Front half of a toy robot's head, with visor and lit eyes. All positions are (across, up) from the head's middle, on the seam plane.
- Rear half: meets it on an oval of half axes 57 and 39. Four 2.6 mm tapping screws come from behind at (±30, 25) and (±35, −20), and their joint lies 9 ahead of the seam.
- Clear visor, 1.5 thick, 77 wide, from −14.5 to 22.6 up: has four 1.8 pegs, and two 4.4 posts at (0, 11) and (0, −10.2) that reach back to the lamp board.
- Lamp board: front face 25.5 ahead of the seam, 5 mm lamps at (±19.5, 2.5).
- Held in the seam: two ear caps, 30 across with 33 flanges, 48.3 out; a crown panel on feet 14 wide at 20.3 up; a drive key 10 × 3.6 × 6 at −27, on a stem of 4 from below.
- The neck turns in a 25.3 ring, from −44.9 to −38.9.
- Must take falls on the crown. 200,000 a year.

This is a show face that also locates almost everything in the head, so I mould it in white ABS with a 1.6 mm wall, drawn straight forward from the seam.

The visor lies in a recess 1.4 mm deep, so it ends practically flush, on a ledge 1.5 mm wide. Behind it a floor closes the face and carries a cone round each lamp. The cone starts as a tube on the lamp board and opens to about 16 mm, so a small lamp fills an eye and little light leaks into the head. The visor's posts pass through the floor, and screws through the lamp board clamp board and visor together.

Four bosses take the rear half's screws, with pilot holes that run on almost to the wall, which keeps the plastic under them thin. The seam has a rebate for the other half's lip. A ledge with three ribs stands under the crown's foot and takes a fall on the top. Half a socket holds the drive key, and half a spigot forms the neck.

The part in FreeCAD (millimetres):

```python
"""Head front."""

import math
import FreeCAD as App
import Part
from FreeCAD import Vector

HEAD_HIGH = 169.5
WALL = 1.6
RIB = 1.1
DRAFT = 0.7
FIT_DRAFT = 0.6
GAP = 0.15  # round a piece that lies in another
GROOVE, GROOVE_DEEP = 1.2, 0.5
LIP, LIP_PLAY = 0.7, 0.1  # along the long seams the inner half of one shell's wall enters a rebate in the other's
LEAD_IN = 0.4
BODY_SCREW = dict(pilot=2.1, boss=5)
LIMB_SCREW = dict(boss=4.4)
HEAD_A, HEAD_R = 57, 39  # half axes of the oval
VISOR = [(0, -17.6, 80), (38.7, -6.7, 1.2), (38, 17.7, 2), (28.3, 23, 1.5), (21.5, 15.2, 1), (0, 15.4, 200)]
LENS_T, LEDGE, LENS_ROOM, LENS_FLOOR, LENS_FOOT = 1.4, 1.5, 3.1, 4.4, 15  # lens, its ledge, front and back of the floor behind it, where that floor ends
VISOR_PEG, VISOR_PEGS = 1.8, [(s * x, y) for s in (1, -1) for x, y in ((35.3, -4.6), (31, 17.5))]
VISOR_SCREWS = [(0, 11), (0, -10.2)]
EYES = [(19.5, 2.5), (-19.5, 2.5)]
EYE_BOARD_Z, REFLECTOR_D = 25.5, 16
FACE_LINES = [[(20.3, -13.4), (21.2, -23, 30), (25.5, -33.6)], [(30, 32.2), (19, 19.2, 2)], [(39.5, 27), (33.6, 22)]]
CHEEK_CREASE = [(25.6, -11.4), (26.8, -21, 30), (31, -30.6)]
MOUTH = [(16.3, -24.6, 1.6), (19, -19.6, 1.6)]
CROWN = [(0, -28.6, 40), (12.8, -26.2, 4), (16, -15.5, 20), (23.6, 0, 14), (16, 15.5, 20), (12.8, 26.2, 4), (0, 28.6, 40)]  # seen from above
CROWN_LEDGE = 20.3
CROWN_FOOT_HALF = 7
LEDGE_RIBS, LEDGE_RIB_LOW = (-6, 0, 6), 16  # places and lower edge of the ribs under each ledge
EAR_D = 30
EAR_FLANGE = 48.3
NECK_D, NECK_SPIGOT, NECK_SEAT, NECK_END = 28, 25, 131, 126.5  # the last two from the floor
HEAD_SCREWS = [(s * x, y) for s in (1, -1) for x, y in ((30, 25), (35, -20))]
HEAD_MEET = 9
PADDLE, PADDLE_Y = (10, 3.6), -27  # the drive key, and its height from the head's middle
STEM_D = 4

ORIGIN, X, Y, Z = Vector(0, 0, 0), Vector(1, 0, 0), Vector(0, 1, 0), Vector(0, 0, 1)


def both_sides(half):
    """A closed outline from its right half."""
    return [*half, *((-p[0], *p[1:]) for p in reversed(half) if p[0])]


def flipped(points):
    return [(-p[0], *p[1:]) for p in points]


def rect(x0, x1, y0, y1):
    return [(x0, y0), (x1, y0), (x1, y1), (x0, y1)]


def polar(at, length, angle):
    return at[0] + length * math.cos(math.radians(angle)), at[1] + length * math.sin(math.radians(angle))


def corners(points):
    """Each corner of a closed outline: its place, the ways in and out, the outward normal, its radius, and whether it is convex."""
    flat = [Vector(p[0], p[1], 0) for p in points]
    sense = math.copysign(1, sum(a.cross(b).z for a, b in zip(flat, flat[1:] + flat[:1])))
    for k, here in enumerate(flat):
        a, b = (here - flat[k - 1]).normalize(), (flat[(k + 1) % len(flat)] - here).normalize()
        yield here, a, b, (a + b).normalize().cross(Vector(0, 0, sense)), (*points[k], 0)[2], math.copysign(1, a.cross(b).z * sense)


def outline(points, grow=0, z=0):
    """Lines and corner radii through the points, moved outward by grow."""
    turns = []
    for here, a, b, out, r, convex in corners(points):
        half = a.getAngle(b) / 2
        here, r = here + out * (grow / math.cos(half)) + Vector(0, 0, z), r and max(r + convex * grow, 0.1)
        run = r * math.tan(half)
        turns.append((here - a * run, here - out * (convex * r * (1 / math.cos(half) - 1)), here + b * run, r))
    edges = []
    for (start, middle, end, r), following in zip(turns, turns[1:] + turns[:1]):
        if r:
            edges.append(Part.Arc(start, middle, end).toShape())
        edges.append(Part.LineSegment(end, following[0]).toShape())
    return Part.Wire(edges)


def prism(points, tip, root, grow=0, draft=DRAFT):
    """A rib or pocket along Z: the outline at its tip, wider by the draft at its root."""
    if not draft:
        return Part.Face(outline(points, grow, tip)).extrude(Vector(0, 0, root - tip))
    wider = grow + abs(root - tip) * math.tan(math.radians(draft))
    return Part.makeLoft([outline(points, grow, tip), outline(points, wider, root)], True, True)


def peg(at, d, tip, root, draft=DRAFT):
    """A boss or core pin along Z: d at its tip, wider by the draft at its root."""
    long = root - tip
    if draft:
        body = Part.makeCone(d / 2, d / 2 + long * math.tan(math.radians(draft)), long)
    else:
        body = Part.makeCylinder(d / 2, long)
    body.Placement = App.Placement(Vector(*at, tip), App.Rotation(Z, math.degrees(math.atan2(0.8, 0.6))))
    return body


def turned(profile):
    """A body of revolution about Z from (radius, z) corners."""
    face = Part.Face(outline(profile))
    face.rotate(ORIGIN, X, 90)
    return face.revolve(ORIGIN, Z, 360)


def upright(body):
    """A plan view, raised along Y."""
    return body.rotated(ORIGIN, X, -90)


def oval_arc(inset, start, end):
    oval = Part.Ellipse(ORIGIN, HEAD_A - inset, HEAD_R - inset)
    return Part.ArcOfEllipse(oval, math.radians(start), math.radians(end))


def head_skin(inset):
    """The oval, sunk by inset; its ends lie under the ear caps."""
    arc = oval_arc(inset, 14, 180 - 14)
    right, left = arc.StartPoint, arc.EndPoint
    ends = Part.makePolygon([left, Vector(left.x, 0, 0), Vector(right.x, 0, 0), right])
    profile = Part.Face(Part.Wire([arc.toShape(), *ends.Edges]))
    profile.rotate(ORIGIN, X, -90)
    return profile.revolve(ORIGIN, X, 360)


def height(at, inset=0):
    """How far the front of a skin lies from the seam there."""
    a, r = HEAD_A - inset, HEAD_R - inset
    return math.sqrt(r ** 2 * (1 - (at[0] / a) ** 2) - at[1] ** 2)


def rebate():
    """Room for the other half's lip."""
    inset = (WALL - LIP_PLAY) / 2
    top, bottom = oval_arc(inset, 14, 166), oval_arc(inset, 194, 346)
    plan = Part.Face(Part.Wire([
        top.toShape(),
        Part.LineSegment(top.EndPoint, bottom.StartPoint).toShape(),
        bottom.toShape(),
        Part.LineSegment(bottom.EndPoint, top.StartPoint).toShape(),
    ]))
    plan.translate(Vector(0, 0, -1))
    return plan.extrude(Vector(0, 0, 1 + LIP + LIP_PLAY))


def cored(at, meet, screw):
    """A pilot hole that runs on to the wall under its boss."""
    deep = min(height(polar(at, screw["pilot"] / 2, turn), WALL) for turn in (45, 135, 225, 315)) - meet - 0.2
    r = screw["pilot"] / 2 + 0.03
    hole = turned([(0, -deep), (r - deep * math.tan(math.radians(FIT_DRAFT)), -deep), (r, -0.4), (r + 0.4, 0), (r + 0.4, 0.1), (0, 0.1)])
    return hole.rotated(ORIGIN, X, 180).translated(Vector(*at, meet))


def grooves(paths):
    """V cutters for panel lines: each path is laid along Z onto the skin."""
    cutters = []
    for path in paths:
        line = Part.Wire([edge for edge in outline([*path, (200, 300)]).Edges if edge.Length < 90])
        count = max(round(line.Length / 0.9), 3)
        hits = []
        for p in line.discretize(count + 1):
            here = Vector(p.x, p.y, height((p.x, p.y)))
            hits.append((here, Vector(here.x / HEAD_A ** 2, here.y / HEAD_R ** 2, here.z / HEAD_R ** 2).normalize()))
        sections = []
        for k, (here, out) in enumerate(hits):
            wide = (hits[min(k + 1, count)][0] - hits[max(k - 1, 0)][0]).cross(out).normalize() * (0.7 * GROOVE)
            sections.append((here - out * GROOVE_DEEP, here + out * (0.4 * GROOVE_DEEP) + wide, here + out * (0.4 * GROOVE_DEEP) - wide))
        rails = []
        for points in zip(*sections):
            curve = Part.BSplineCurve()
            curve.interpolate(Points=list(points), Parameters=[float(k) for k in range(count + 1)])
            rails.append(curve.toShape())
        faces = [Part.makeRuledSurface(rails[k - 1], rails[k]) for k in range(3)]
        faces += [Part.Face(Part.makePolygon([*sections[k], sections[k][0]])) for k in (0, -1)]
        skin = Part.makeCompound(faces)
        skin.sewShape()
        cutters.append(Part.makeSolid(skin.Shells[0]))
    return cutters


def pair(points):
    return [points, flipped(points)]


def neck(d, end):
    return upright(peg((0, 0), d, end - HEAD_HIGH, -HEAD_R + 8, 0))


def head_openings():
    """For the ear caps and the crown panel."""
    ear = peg((0, 0), EAR_D + 2 * GAP, EAR_FLANGE + 0.5, HEAD_A + 3, 0).rotated(ORIGIN, Y, 90)
    return [ear, ear.rotated(ORIGIN, Z, 180), upright(prism(both_sides(CROWN), 22, HEAD_R + 3, GAP, 0))]


def head_half():
    wide, high = (size / 2 + 0.05 for size in PADDLE)
    socket = rect(-wide, wide, PADDLE_Y - high, PADDLE_Y + high)
    ledge = rect(-CROWN_FOOT_HALF - LEAD_IN, CROWN_FOOT_HALF + LEAD_IN, CROWN_LEDGE - RIB, CROWN_LEDGE)
    ledge_ribs = [rect(x - RIB / 2, x + RIB / 2, LEDGE_RIB_LOW, CROWN_LEDGE - RIB / 2) for x in LEDGE_RIBS]
    half = head_skin(0).fuse([neck(NECK_D, NECK_SEAT), neck(NECK_SPIGOT, NECK_END)])
    half = half.cut([head_skin(WALL), neck(NECK_SPIGOT - 2 * WALL, NECK_END - 1), *head_openings()])
    half = half.cut([Part.makeBox(300, 350, 80, Vector(-150, -150, -80)), rebate()])
    # a ribbed ledge under the crown panel, ribs behind the ear caps, and a socket for the drive key
    inside = head_skin(WALL / 2)
    half = half.fuse([prism(points, 27, 36).common(inside) for points in (ledge, *ledge_ribs)])
    half = half.fuse([prism(rect(s * (EAR_FLANGE - 5), s * (EAR_FLANGE - 0.3), -RIB / 2, RIB / 2), 9, 30).common(inside) for s in (1, -1)])
    key = prism(socket, 0, 35, RIB + 0.2).cut([prism(socket, 3.1, -1, 0, 0), prism(socket, 35, 3, -0.4)])
    half = half.fuse(key.common(inside))
    return half.cut(upright(peg((0, 0), STEM_D + 0.1, PADDLE_Y - 5, PADDLE_Y, 0)))


def lens_recess(points, grow, deep):
    """A pocket under that outline, down to deep below the skin."""
    return prism(points, LENS_FOOT + (grow < RIB) * 1.2, 60, grow).cut(head_skin(deep))


def reflector(at, grow):
    """The cone round an eye's lamp, and the tube that stands on the eye board."""
    r, foot = 3.05 + grow, EYE_BOARD_Z - (grow == 0)
    body = turned([(0, foot), (r, foot), (r + 0.05, EYE_BOARD_Z + 3 - grow / 2), (REFLECTOR_D / 2 + 1.3 * grow + 3.2, EYE_BOARD_Z + 11), (0, EYE_BOARD_Z + 11)])
    return body.translated(Vector(*at, 0))


visor = both_sides(VISOR)
shell = head_half()
shell = shell.fuse(lens_recess(visor, RIB + 0.1, LENS_FLOOR).common(head_skin(WALL / 2)))  # floor behind the visor
shell = shell.fuse([reflector(at, RIB).common(head_skin(LENS_ROOM + 0.6)) for at in EYES])
shell = shell.fuse([peg(at, BODY_SCREW["boss"], HEAD_MEET, HEAD_MEET + 35).common(head_skin(WALL / 2)) for at in HEAD_SCREWS])
shell = shell.cut(lens_recess(visor, 0, LENS_T))
shell = shell.cut(lens_recess(visor, -LEDGE, LENS_ROOM))
shell = shell.cut([reflector(at, 0).common(head_skin(LENS_ROOM - 0.5)) for at in EYES])
shell = shell.cut([peg(at, LIMB_SCREW["boss"] + 0.3, EYE_BOARD_Z, HEAD_R) for at in VISOR_SCREWS])
shell = shell.cut([peg(at, VISOR_PEG + 0.2, LENS_FOOT, HEAD_R) for at in VISOR_PEGS])
shell = shell.cut([cored(at, HEAD_MEET, BODY_SCREW) for at in HEAD_SCREWS])
cheek, brow, temple = FACE_LINES
mouth = [(0.15, MOUTH[0][1]), *both_sides(MOUTH), (-0.15, MOUTH[0][1])]
shell = shell.cut(grooves([*pair(cheek), *pair(CHEEK_CREASE), *pair(temple), [*brow, *flipped(brow[::-1])], mouth]))

result = shell.removeSplitter()
Part.show(result)
```
